This arm carries a cleaning robot's right drive wheel, motor and gears. Datum: the pivot axis at the motor's mounting face; u back, v up, w outboard, in mm.
- Motor on the pivot, inboard: 24.4 × 30.8, nose 6.4, two M2.5 holes 17 apart
- Pivot saddle: radius 14.15, w −21.1 to −18.7
- 2 mm gear pins: (14.2, 3.8), (32.2, 2.9)
- Axle (50.2, 0): bush 9 × 10
- Gears: tip radius to 14.8, from w 2.8
- Cover: from w 4.7
- Tyre: radius 35, w −16.8 to −0.8; its hub is hollow to radius 27 outboard of w −8.2
- Housing: inboard wall w −18.7, roof v 24.5
- Switch plunger: u −7, w −5.3, tip 13.5 above the pivot; press it 1 mm at the end of the 29.7° drop.

Loads: 17 N at the tyre, 0.5 N m. Hair and dust. 300,000 yearly.

One moulding holds motor, pins and bush, so the gear centres can't drift apart. PC-ABS takes the knocks. It is a tub with 1.8 mm walls, open outboard at w 4.7, whose outline follows the gears with 0.8 mm to spare. Three lugs round the rim take the cover's screws.

The motor's sleeve is also the pivot journal: 28.2 mm across at its root and 24 long. That leaves 1.1 mm to the tyre. Its draft brings it down to 27.8 mm in the saddle, where it has 0.5 mm of play.

The bush sits in a boss that reaches to w −7.6, inside the hollow hub. The wheel's load, centred at w −8.8, then acts only 1.2 mm beyond the bush, and hair must find its way round the boss to reach the axle.

A cam stands on the sleeve, turned so that its top lies level at full drop, 14.5 mm above the pivot. It presses the plunger in by 1 mm there. The cam runs on to w −18.3, where its end bears on the housing's wall and takes the inboard thrust.

CAD program (build123d, mm):

```python
"""Right arm. x points back, y down and z outboard: y is the brief's -v. The left arm is drawn first, with y up, and mirrored."""

import math
from functools import cache
from build123d import *

LEFT, RIGHT = SIDES = (1, -1)
THIN = 1.8
DRAFT, RIB_DRAFT = 1.0, 0.6
COVE = 1                                 # inside corners of walls
SMALL_PILOT = 1.75
PINION, FIRST_WHEEL, FIRST_PINION = (0.5, 11, 0.3), (0.5, 48, -0.3), (0.6, 12, 0.3)
SECOND_WHEEL, SECOND_PINION, WHEEL_GEAR = (0.6, 48, -0.3), (0.7, 11, 0.3), (0.7, 41, -0.3)
PIN_SEAT = 1.98
BUSH_D = 9
MOTOR_HOLES = 17
MOTOR_NOSE = 6.4
MOTOR_WALL = 1.5
SPOT_FACE = 5.4
BUSH_PRESS = 0.08                        # the wheel gear and the hub also keep the bush in
R_TYRE = 35
Z_PIVOT = 34
WHEEL_DROP = 25
X_ARM = 117.3
ARM_SEAM = 4.7
R_SLEEVE = 14.1
SLEEVE_L = 24
X_WELL = (98.6, 118)
SWITCH_REACH = 7
CAM_H = 14.5
CAM_L = X_ARM - X_WELL[0] - 0.4          # the cam ends just short of the housing's drafted wall


def polar(r, angle, at=(0, 0)):
    return (at[0] + r * math.cos(math.radians(angle)), at[1] + r * math.sin(math.radians(angle)))


def heading(a, b):
    return math.degrees(math.atan2(b[1] - a[1], b[0] - a[0]))


def lean(height, draft=DRAFT):
    return height * math.tan(math.radians(draft))


def centres(a, b):
    return a[0] * (a[1] + b[1]) / 2


def tip(gear):
    return gear[0] * (gear[1] / 2 + 1 + gear[2])


ARM_FIRST = polar(centres(PINION, FIRST_WHEEL), 15)
ARM_SECOND = polar(centres(FIRST_PINION, SECOND_WHEEL), -3, ARM_FIRST)
ARM_L = ARM_SECOND[0] + math.sqrt(centres(SECOND_PINION, WHEEL_GEAR) ** 2 - ARM_SECOND[1] ** 2)
ARM_LUGS = [(-9.5, 0), (18, 21.3), (ARM_L + 9, 17.4)]
ARM_RISE = math.degrees(math.asin((R_TYRE - Z_PIVOT) / ARM_L))
ARM_SWING = ARM_RISE + math.degrees(math.asin((Z_PIVOT - R_TYRE + WHEEL_DROP) / ARM_L))


class Via(tuple):
    """A point that an arc passes through."""


def figure(*corners):
    """A closed outline through corners (x, y); a third number rounds that corner."""
    path = []
    for k, c in enumerate(corners):
        if len(c) == 3 and c[2] > 0:
            p = Vector(c[:2])
            a, b = ((Vector(n[:2]) - p).normalized() for n in (corners[k - 1], corners[(k + 1) % len(corners)]))
            half = math.radians(a.get_angle(b)) / 2
            back, sag = c[2] / math.tan(half), c[2] / math.sin(half) - c[2]
            path += [tuple(p + a * back), Via(p + (a + b).normalized() * sag), tuple(p + b * back)]
        else:
            path.append(c if isinstance(c, Via) else tuple(c[:2]))
    edges = []
    for k, p in enumerate(path):
        before, after = path[k - 1], path[(k + 1) % len(path)]
        if isinstance(p, Via):
            edges.append(Edge.make_three_point_arc(before, tuple(p), after))
        elif not isinstance(after, Via) and (Vector(p) - Vector(after)).length > 1e-5:
            edges.append(Edge.make_line(p, after))
    face = Face(Wire(edges))
    return face if face.normal_at().Z > 0 else -face


def rect(x0, x1, y0, y1, r=0, grow=0):
    (x0, x1), (y0, y1) = sorted((x0, x1)), sorted((y0, y1))
    return figure((x0 - grow, y0 - grow, r), (x1 + grow, y0 - grow, r), (x1 + grow, y1 + grow, r), (x0 - grow, y1 + grow, r))


def disc(r, at=(0, 0)):
    return Face(Wire.make_circle(r, Plane((*at, 0))))


def discs(d, places):
    return [disc(d / 2, at) for at in places]


def link(a, ra, b, rb):
    """Two circles and their tangents."""
    way, spread = heading(a, b), math.degrees(math.acos((ra - rb) / math.dist(a, b)))
    return figure(polar(ra, way + spread, a), Via(polar(ra, way + 180, a)), polar(ra, way - spread, a),
                  polar(rb, way - spread, b), Via(polar(rb, way, b)), polar(rb, way + spread, b))


def merged(*faces, less=()):
    shape = Sketch() + list(faces)
    return (shape - list(less) if less else shape).face()


def drafted(face, z0, z1, draft=DRAFT, plane=Plane.XY):
    """The outline at z0, drawn to z1 and narrowing by the draft."""
    way = math.copysign(1, z1 - z0)
    body = Solid.extrude(Pos(0, 0, z0) * face, (0, 0, z1 - z0))
    if draft:
        walls = [f for f in body.faces() if abs(f.normal_at().Z) < 0.5]
        body = body.draft(walls, Plane((0, 0, z0), z_dir=(0, 0, way)), draft)
    return body if plane is Plane.XY else plane.location * body


def rounded(face, z0, z1, r=COVE, draft=DRAFT, plane=Plane.XY):
    """Drafted, with the edge of its far end rounded."""
    body = drafted(face, z0, z1, draft)
    return plane.location * body.fillet(r, body.faces().sort_by(Axis.Z)[-1 if z1 > z0 else 0].edges())


def coved(face, z0, z1, r=COVE, draft=DRAFT):
    """Drafted, with a fillet round its root."""
    ground = drafted(rect(-200, 200, -200, 200), z0, 2 * z0 - z1, 0)
    body = drafted(face, z0, z1, draft) + ground
    root = next(wire for f in body.faces() for wire in f.inner_wires())
    return (body.fillet(r, root.edges()) - ground).solid()


def pad(faces, z0, z1, draft=DRAFT, plane=Plane.XY, mode=Mode.ADD):
    add([drafted(f, z0, z1, draft, plane) for f in (faces if isinstance(faces, list) else [faces])], mode=mode)


def pocket(faces, z0, z1, draft=DRAFT, plane=Plane.XY):
    pad(faces, z0, z1, draft, plane, Mode.SUBTRACT)


def holes(d, places, z0, z1, plane=Plane.XY):
    pocket(discs(d, places), z0, z1, 0, plane)


def cut(*bodies):
    add(list(bodies), mode=Mode.SUBTRACT)


def bush_seat(d, at, z_floor, z_mouth, grip):
    """A straight press fit under a drafted lead-in."""
    bore, z_lead = disc((d - BUSH_PRESS) / 2, at), z_floor + math.copysign(grip, z_mouth - z_floor)
    cut(drafted(bore, z_floor, z_lead, 0), drafted(bore, z_lead, z_mouth, -RIB_DRAFT))


def motor_holes(at, way, apart=MOTOR_HOLES):
    return [polar(apart / 2, way + s * 90, at) for s in SIDES]


Z_ARM_GEARS, ARM_BOSS, ARM_BUSH = 2.8, -7.6, 10
ARM_PINS = [ARM_FIRST, ARM_SECOND]


def arm_outline(inset=0):
    r1, r2 = tip(FIRST_WHEEL) + 2.6 - inset, tip(SECOND_WHEEL) + 2.6 - inset
    return merged(rect(-6.5, 14, -13.4, 13.4, 4.9 - inset, -inset), link(ARM_FIRST, r1, ARM_SECOND, r2), link(ARM_SECOND, r2, (ARM_L, 0), r2))


def arm_lugs():
    return [link(at, 2.6, polar(2.5, heading(at, (min(max(at[0], 0), ARM_L), 0)), at), 3.2) for at in ARM_LUGS]


@cache
def make_left_arm():
    """The cam on the motor's sleeve presses the drop switch only near the end of the drop; its end is the arm's inboard thrust face."""
    cam = Rot(0, 0, ARM_SWING - ARM_RISE) * figure((3, 13.5), (0, CAM_H), (-SWITCH_REACH - 1.2, CAM_H), (-11.5, 7.5), (0, 7.5))
    with BuildPart() as arm:
        pad(merged(arm_outline(), *arm_lugs()), 0, ARM_SEAM)
        pocket(arm_outline(THIN), ARM_SEAM, THIN)
        pad(merged(disc(R_SLEEVE), less=[arm_outline(THIN)]), 0, THIN, 0)
        pad(disc(R_SLEEVE), 0, -SLEEVE_L, RIB_DRAFT)
        pad(cam, 0, -CAM_L, RIB_DRAFT)
        cut(rounded(disc(12.3 + lean(SLEEVE_L, RIB_DRAFT)), -SLEEVE_L, 0, THIN / 2, RIB_DRAFT))
        add(coved(disc(BUSH_D / 2 + 2.2, (ARM_L, 0)), 0, ARM_BOSS, THIN / 2))
        pad(discs(5, ARM_PINS), THIN, Z_ARM_GEARS - 0.2, 0)
        pad(disc(BUSH_D / 2 + 1.5, (ARM_L, 0)), THIN, ARM_BOSS + ARM_BUSH, 0)
        bush_seat(BUSH_D, (ARM_L, 0), ARM_BOSS + ARM_BUSH, ARM_BOSS, 4.5)
        holes(PIN_SEAT, ARM_PINS, 0.9, ARM_SEAM)
        holes(MOTOR_NOSE + 0.1, [(0, 0)], 0, THIN)
        holes(2.8, motor_holes((0, 0), 0), 0, THIN)
        holes(SPOT_FACE, motor_holes((0, 0), 0), MOTOR_WALL, THIN)
        pocket(discs(SMALL_PILOT + 0.05, ARM_LUGS), ARM_SEAM, 0, RIB_DRAFT)
    return arm.part


part = make_left_arm()
plane = Plane.XZ

with BuildPart() as other:
    mirror(part, plane)

result = other.part
```
